- Top of the stand that carries a coating cell's robot arm. 30 a year.
- Datum: the stand's front left corner, x to the right, y to the rear.
- Below: a welded steel frame, 580 x 620 mm outside, of tubes 50 mm wide along all four edges.
- Above: the arm's foot, 320 mm square, centred at (402, 280). Four M16 x 45 screws on a 250 mm square hold it; foot and washer take 27 mm of their length.
- Two 10 mm pins place the foot, at (547, 188) and (547, 372). They stand 15 mm deep and stay in the stand when the arm comes off.
- A 20 mm cable rises at (104, 510).
- Worst load: a tilting moment of about 2.2 kN m, when the shoulder drive gives its peak.
- Indoors; hands reach the edges.

The right-hand screws lie at x = 527, and the frame's tube begins at 530, so nuts won't fit underneath. The plate itself must hold the threads. The screws enter 45 - 27 = 18 mm, so I make it 20 mm thick: 1.1 diameters of thread, and the tips stay inside.

If the foot tips about its edge, the far pair of screws works at 125 + 160 = 285 mm. Each takes 2,200 / 0.285 / 2 = 3.9 kN, which is little for M16.

S235 welds to the frame, and the plate matches its outline of 580 x 620 mm. It is laser cut. The M16 holes are then tapped and the pin holes reamed in one jig, because a laser edge is no fit for a pin. The pin holes are 9.98 mm, so the pins press in and stay.

The cable gets a 70 mm hole. Left sharp from the laser, its two rims would chafe the cable and cut the fitter's hands. They are broken by 1 mm, above and below, before the plate is welded on. The long edges are broken by 0.3 mm for hands and paint. Hands reach the four upright edges at the plate's corners too, 20 mm long, so these are broken by 0.3 mm like the long ones.

CAD program (CadQuery, mm):

```python
"""Stand plate."""

import cadquery as cq


def corners(w, h, x=0, y=0):
    return [(x + i * w / 2, y + j * h / 2) for i, j in ((1, 1), (-1, 1), (-1, -1), (1, -1))]


CABLE_HOLE, CABLE_BREAK = 70, 1  # the robot cable's hole, and the break on its rims, which would chafe the cable
EDGE_BREAK = 0.3  # on the cut edges of the sheets and plates that a hand meets
STAND_X = 36
STAND_Y = 180
STAND_W = 580
STAND_D = 620
STAND_HOLE = (140, 690)  # for the robot cable
STAND_PLATE = (STAND_W, STAND_D, 20)
ARM_AT = (438, 460, 600)
BASE_BOLTS = 250
BASE_DOWELS, BASE_DOWEL = [(145, -92), (145, 92)], (10, 30)  # they place the base on its stand, and the mastering fixture on the base

x, y = ARM_AT[0] - STAND_X, ARM_AT[1] - STAND_Y

plate = (
    cq.Workplane("XY")
    .box(*STAND_PLATE, centered=False)
    .edges()
    .chamfer(EDGE_BREAK)  # the outline above and below, and the four upright corners
    .faces(">Z")
    .workplane(origin=(0, 0, 0))
    .pushPoints(corners(BASE_BOLTS, BASE_BOLTS, x, y))
    .hole(16)
    .pushPoints([(x + dx, y + dy) for dx, dy in BASE_DOWELS])
    .hole(BASE_DOWEL[0] - 0.02)
    .pushPoints([(STAND_HOLE[0] - STAND_X, STAND_HOLE[1] - STAND_Y)])
    .hole(CABLE_HOLE)
    .edges("%CIRCLE")
    .edges(cq.selectors.RadiusNthSelector(-1))
    .chamfer(CABLE_BREAK)
)

result = plate
```
